This is the right-hand side of a laboratory instrument's painted front cover. Sizes in mm: x from the centre plane, y from the front, z from the bench.

- Its inner face lies at x 145.24, where the edge of the 1.9 aluminium front panel is welded on. The panel's face is upright at y 0 from z 484 to 285, then curves back at radius 442 to y 86, z 23.
- A hood closes against it along (0, 484), (42, 495), (80, 516), (112, 546), (143, 589), (170, 633). The hood's own edge stands about 1 mm off this line, opening to about 3.5 mm at the front, where its lip is at (2, 488).
- Behind, it overlaps a side panel that starts at y 140 and ends at z 604; above this it closes the side up to the hood's top, z 638 at y 460.
- The side panel's vents, y 335 to 428, z 40 to 104, stay free.
- A round cover 82 across, centre (77, 360), has its face at x 149.5 and should look nearly flush.
- Hands touch it. 300 a year.

The front panel is aluminium and gets welded on, so I choose 5052-H32 plate, which welds well. It is laser cut, edged on the mill, and powder coated after welding.

At 4.76 mm thick its outer face comes to x 150, half a millimetre proud of the round cover. It also leaves enough metal for a 3 mm radius along the front and top edges, where hands and eyes meet it. The other edges are the hood seam, the rear edge, the foot and the hole. Hands reach these too, and a laser-cut corner is sharp, so I have them broken by 0.3 mm before coating. The program notes this size and draws them square.

The front edge follows the panel's flat and curve, and the upper edge is a spline through the hood's seam points. The rear edge is mine to draw. It sweeps from (460, 592) down to (153, 23), so it overlaps the side panel by 12 mm at the top rear and 13 mm at the bottom front, and passes well ahead of the vents.

An 84 mm hole leaves 1 mm round the cover, enough for the paint and for a welded assembly that isn't quite true.

The model, in CadQuery:

```python
"""Right cheek. Here x starts at its inner face, the brief's x 145.24; y and z are the brief's."""

from math import asin, cos, radians, sin, tan
import cadquery as cq

DEPTH = 460
TOP = 638
SKIRT = 23
CHEEK = 4.76
EDGE_R = 3
EDGE_BREAK = 0.3  # the other edges are broken by so much before coating; drawn square
FALL = 1


def crown(y):
    """The height of the cabinet's top."""
    return TOP - (DEPTH - y) * tan(radians(FALL))


BROW, KNEE, CHIN_R = 484, 285, 442  # the front is upright from the brow to the knee, then curves under
CHIN_A = asin((KNEE - SKIRT) / CHIN_R)
CHIN_Y = CHIN_R * (1 - cos(CHIN_A))
SEAM_Y = 170
SEAM = [(0, BROW), (42, 495), (80, 516), (112, 546), (143, 589), (SEAM_Y, crown(SEAM_Y))]  # between cheek and hood
SWEEP = [(DEPTH, 592), (406, 550), (324, 468), (245, 362), (194, 252), (166, 146), (153, SKIRT)]  # the cheek's rear edge
PORT_AT = (77, 360)
PORT_COVER_D = 82


def is_rounded(edge):
    """Whether an outer edge belongs to the top or to the front below the brow."""
    c = edge.Center()
    return c.z > crown(SEAM_Y) or (c.y < CHIN_Y and c.z < BROW)


def make_right_cheek():
    chin_mid = (CHIN_R * (1 - cos(CHIN_A / 2)), KNEE - CHIN_R * sin(CHIN_A / 2))
    cheek = (
        cq.Workplane("YZ")
        .moveTo(CHIN_Y, SKIRT)
        .threePointArc(chin_mid, (0, KNEE))
        .lineTo(*SEAM[0])
        .spline(SEAM[1:], includeCurrent=True)
        .lineTo(DEPTH, TOP)
        .lineTo(*SWEEP[0])
        .spline(SWEEP[1:], includeCurrent=True)
        .close()
        .extrude(CHEEK)
    )
    cheek = cheek.faces(">X").edges().filter(is_rounded).fillet(EDGE_R)
    port = cq.Workplane("YZ").center(*PORT_AT).circle((PORT_COVER_D + 2) / 2).extrude(CHEEK)
    return cheek.cut(port)


result = make_right_cheek()
```
